- Passes the torque of a holding brake's friction disc to a motor shaft, while the disc slides freely along it.
- Datum: a shaft shoulder 9 mm across, z = 0, z pointing away from it.
- Shaft seat behind the shoulder: 8.02 mm ground, 8 mm long, with a 2 x 2 x 6 key standing 0.8 mm out, from z = 1.5 to 7.5.
- Friction disc: 4 mm thick, from z = -1.2 to 2.8, with a 12.05 mm square hole whose corners are R1. Round the hole each face is relieved by 0.3 mm, so the hole itself runs from z = -0.9 to 2.5. The disc goes on last, by hand, from the far end.
- A fixed plate with an 18 mm hole surrounds the shaft from z = 2.8 to 5.6; the next bearing begins at z = 10.9.
- Torque: 0.58 Nm, either way, dry, with lining dust.
- 4,000 a year.

The disc's square hole settles the form: a 12 mm square, with 0.05 mm of play. Bright key steel in C45 comes at that size to h9, so the flats need no milling. It is sawn, turned at corners and ends, bored and broached.

The corners are turned to 15.5 mm, which clears the hole's R1 corners and passes the 18 mm plate. The far end runs out in a 45° cone to 11.4 mm, smaller than the square hole, so the disc finds its way on by hand.

The bore is 8 mm, a press fit of 0.02 mm on the shaft, and the key backs it up. The keyway, 1 mm deep, points into a corner: ahead of the cone, at least 1.76 mm of steel remains there, from the edges of the keyway's floor to the flats, against 1 mm under a flat. A length of 8 mm covers the whole key. The disc's hole overlaps the hub by 2.5 mm.

The part in CadQuery (millimetres):

```python
"""Brake hub."""

import cadquery as cq

HUB_SQUARE = 12  # key steel DIN 6880, h9
HUB_CORNER_D = 15.5
HUB_NOSE_D = 11.4  # a cone from here leads the friction disc on
HUB_BORE = 8
HUB_L = 8
HUB_BREAK = 0.3
HUB_KEY = (2, 6)  # DIN 6885 A, 2 x 2 x 6
HUB_KEY_ANGLE = 45  # the keyway points into a corner
KEYWAY_DEPTH = 1
ON_FLOOR = (True, True, False)


def profile(*points):
    """Half the section of a round piece, as (radius, z)."""
    return cq.Workplane("XZ").polyline(points).close()


c, bore, corner, nose = HUB_BREAK, HUB_BORE / 2, HUB_CORNER_D / 2, HUB_NOSE_D / 2
turned = profile(
    (bore, c),
    (bore + c, 0),
    (corner - c, 0),
    (corner, c),
    (corner, HUB_L - corner + nose),
    (nose, HUB_L),
    (bore + c, HUB_L),
    (bore, HUB_L - c),
).revolve(360, (0, 0, 0), (0, 1, 0))
keyway = (
    cq.Workplane("XY")
    .box(bore + KEYWAY_DEPTH, HUB_KEY[0], HUB_L, centered=(False, True, False))
    .rotate((0, 0, 0), (0, 0, 1), HUB_KEY_ANGLE)
)
hub = (
    cq.Workplane("XY")
    .box(HUB_SQUARE, HUB_SQUARE, HUB_L, centered=ON_FLOOR)
    .intersect(turned)
    .cut(keyway)
)

result = hub
```
